Please design the live axle that drives the front wheel of a rope-crossing robot. We build one a year.

Datum is the wheel's mid-plane, with left positive. The hub is 24 mm wide, has a 10.05 mm bore and takes a 3 x 3 x 16 mm parallel key. Two 6900 bearings (10 x 22 x 6) have their outer faces at +30 and -30 mm. Their outer rings are pressed into housings, so the axle must slide through the inner rings. Loose spacers fill the gaps between hub and bearings.

On the left a gear with a 10 mm bore, 12 mm wide and of 36 mm pitch radius, has its inner face at +56 mm. Four M4 x 16 screws on a 20 mm circle hold it, with 7.5 mm of gear under their heads. The right end is free for whatever clamps the stack.

Peak torque is 2.8 N m, and the wheel carries about 50 N. The gear runs open, in dry air.

The gear overhangs, so bending settles the axle. At 2.8 N m the tooth force is 2.8 / 0.036 = 78 N, or 83 N with its radial part. Its lever to the left bearing's centre is 35 mm. That gives 2.9 N m, about 30 MPa in a 10 mm shaft, which C45 carries easily.

I turn it in one piece. The journal is 9.99 mm, so both inner rings slide on. A 13.5 mm shoulder at +30 mm stops the left bearing, and an M8 thread on the right lets a nut clamp rings, spacers and hub against it. The journal ends 0.5 mm inside the right bearing's face, so the nut presses on the ring and not on the axle.

A 28 mm flange, 8 mm thick, carries the gear and has four M4 threads. A 9.97 mm spigot centres the gear through its full width. The keyway is 1.8 mm deep.

CAD program (build123d, mm):

```python
"""Front axle."""

from build123d import *

LEAD = 0.5                                  # lead-in chamfer
SLIP = 0.03                                 # taken off a spigot that enters a reamed hole
SEAT_FIT, JOURNAL_FIT = 0.01, 0.005         # interference of a bearing's one tight ring: seat M7, or journal k5
RING_PLAY = 0.01
BEARINGS = {"625": (5, 16, 5, 8.5), "608": (8, 22, 7, 12.5), "6900": (10, 22, 6, 13.8), "6000": (10, 26, 8, 15.1),
            "6002": (15, 32, 9, 20.4), "6705": (25, 32, 4, 27.6), "6805": (25, 37, 7, 28.8)}
CROWN_W = 36
FORK_T = 4
FORK_Y = CROWN_W / 2 + FORK_T
AXLE_HOUSING_H = 8
AXLE_Y = FORK_Y + AXLE_HOUSING_H            # outer face of the front bearings
KEY_W = 3
KEY_L = 16
KEY_DEPTH = 1.8
GEAR_Y = 56
GEAR_W = 12
GEAR_BOLT_R = 10
GEAR_FLANGE_D, GEAR_FLANGE_T = 28, 8


def fitted(size, tight):
    """Journal, seat and width for a bearing whose "inner" or "outer" ring is pressed; the other one slides."""
    bore, outside, width, _ = BEARINGS[size]
    return (bore + JOURNAL_FIT, outside + RING_PLAY, width) if tight == "inner" else (bore - RING_PLAY, outside - SEAT_FIT, width)


def half_section(points):
    """The section of a turned piece from (r, z) corners; a third number chamfers the corner, or rounds it if negative."""
    with BuildSketch(Plane.XZ) as section:
        with BuildLine():
            Polyline([p[:2] for p in points], close=True)
        make_face()
        for r, z, edge in (p for p in points if len(p) == 3):
            corner = section.vertices().sort_by_distance((r, z, 0))[0]
            chamfer(corner, edge) if edge > 0 else fillet(corner, -edge)
    return section.sketch


FRONT_JOURNAL, FRONT_SEAT_D, FRONT_SEAT_L = fitted("6900", "outer")
FRONT_BORE = BEARINGS["6900"][0]
AXLE_THREAD = (-AXLE_Y + 0.5, -AXLE_Y - 12)  # M8, with a relief at its shoulder
FRONT_AXLE = [(0, AXLE_THREAD[1]), (4, AXLE_THREAD[1], 0.8), (4, AXLE_THREAD[0] - 2.5), (3.1, AXLE_THREAD[0] - 2.5), (3.1, AXLE_THREAD[0]), (FRONT_JOURNAL / 2, AXLE_THREAD[0], LEAD),
              (FRONT_JOURNAL / 2, AXLE_Y), (13.5 / 2, AXLE_Y), (13.5 / 2, GEAR_Y - GEAR_FLANGE_T), (GEAR_FLANGE_D / 2, GEAR_Y - GEAR_FLANGE_T, LEAD), (GEAR_FLANGE_D / 2, GEAR_Y, LEAD),
              ((FRONT_BORE - SLIP) / 2, GEAR_Y), ((FRONT_BORE - SLIP) / 2, GEAR_Y + GEAR_W, LEAD), (0, GEAR_Y + GEAR_W)]

with BuildPart() as part:
    revolve(half_section(FRONT_AXLE), Axis.Z)
    with BuildSketch(Plane.YZ.offset(FRONT_BORE / 2 - KEY_DEPTH)):
        SlotOverall(KEY_L, KEY_W, rotation=90)
    extrude(amount=KEY_W, mode=Mode.SUBTRACT)
    with PolarLocations(GEAR_BOLT_R, 4):
        Hole(4 / 2)

result = part.part
```
